- Supports the fixed end of a small cable chain behind a gantry's moving beam.
- Datum: the top edge of the beam's rear face, and the side of a printed block that stands to the left.
- Beam: slot 6.2 wide in the rear face, centred 10 below the top, for one M5 nut.
- Chain: 21 wide, its centreline 11 behind the face, its underside level with the beam's top. Nothing may stand above that level.
- The end link has two screws, 8 apart. The left one goes into the neighbouring block; the right one, a 2.9 x 9.5 tapping screw, belongs here, 3.5 from the block's side.
- Next bracket: 47 from the block's side.
- Load: chain and air hose, with a tug of 10 N at most.
- Yearly need: 50.

The chain reaches 21.5 mm behind the beam, so the seat is a corbel standing out 21, with its top flush with the beam's. Its underside stays 18 deep for the first 8 mm from the beam, then slopes to 4 at the nose, as the bending does.

One M5 screw enters from behind through a deep counterbore and clamps 3 mm of plastic. Alone it would let the seat turn, so two short tongues at the ends sit in the slot.

The width, 24, comes from the two screws. The chain's hole must clear the 9.2 counterbore, and lies 8.8 to the left of it; that leaves 3 mm between them and 2 mm to the edge. The seat then stands 0.3 from the neighbouring block. The hole is 2.3 wide and 9 deep for the tapping screw.

It is printed solid in PETG, top face down, so the chain lies on a flat surface.

The part in CadQuery (millimetres):

```python
"""Chain seat. x = 0 is its middle and the M5 screw's axis, 12.3 to the right of the neighbouring block's side.

X_CHAIN_FIXED, the chain's first pivot, and SEAT_X are measured from the gantry's middle, X_CHAIN_Y from the beam's.
"""

import cadquery as cq

CELL = 20
CLEAR = {3: 3.4, 4: 4.5, 5: 5.5}
COUNTERBORES = {3: 7.5, 4: 7.6, 5: 9.2}  # that for M3 takes a washer
TAPPING_PILOT = 2.3
TAPPING_DEEP = 9
TONGUE_W = 6
TONGUE_H = 1.2
BRACKET_TONGUE = 3
END_HOLES = (8.5, 16.5)
X_CHAIN_Y = 31
X_CHAIN_FIXED = -179
BRACKET_OUT = 21
BRACKET_H, BRACKET_NOSE, BRACKET_HEEL, BRACKET_GRIP = 18, 4, 8, 3
SEAT_W, SEAT_X = 24, -178.7


def both(width, middle=0):
    return (middle - width / 2, middle + width / 2)


def tongue(length):
    """A rib along x that stands on z = 0 and centres itself in a profile's slot."""
    foot, top = TONGUE_W / 2, TONGUE_W / 2 - TONGUE_H
    return (
        cq.Workplane("YZ")
        .polyline([(-foot, 0), (foot, 0), (top, TONGUE_H), (-top, TONGUE_H)])
        .close()
        .extrude(length / 2, both=True)
    )


def chain_bracket(width):
    """A corbel on the beam's rear face, which is its y = 0; its top is z = 0, level with the beam's."""
    bracket = (
        cq.Workplane("YZ")
        .polyline([(0, 0), (0, -BRACKET_H), (BRACKET_HEEL, -BRACKET_H), (BRACKET_OUT, -BRACKET_NOSE), (BRACKET_OUT, 0)])
        .close()
        .extrude(width / 2, both=True)
        .copyWorkplane(cq.Workplane("ZX", origin=(0, BRACKET_OUT, -CELL / 2)))
        .cboreHole(CLEAR[5], COUNTERBORES[5], BRACKET_OUT - BRACKET_GRIP)
    )
    rib = tongue(BRACKET_TONGUE).rotate((0, 0, 0), (1, 0, 0), 90)
    for x in both(width - BRACKET_TONGUE):
        bracket = bracket.union(rib.translate((x, 0, -CELL / 2)))
    return bracket


seat = (
    chain_bracket(SEAT_W)
    .copyWorkplane(cq.Workplane("XY", origin=(X_CHAIN_FIXED - END_HOLES[0] - SEAT_X, X_CHAIN_Y - CELL, 0)))
    .hole(TAPPING_PILOT, TAPPING_DEEP)
)

result = seat
```
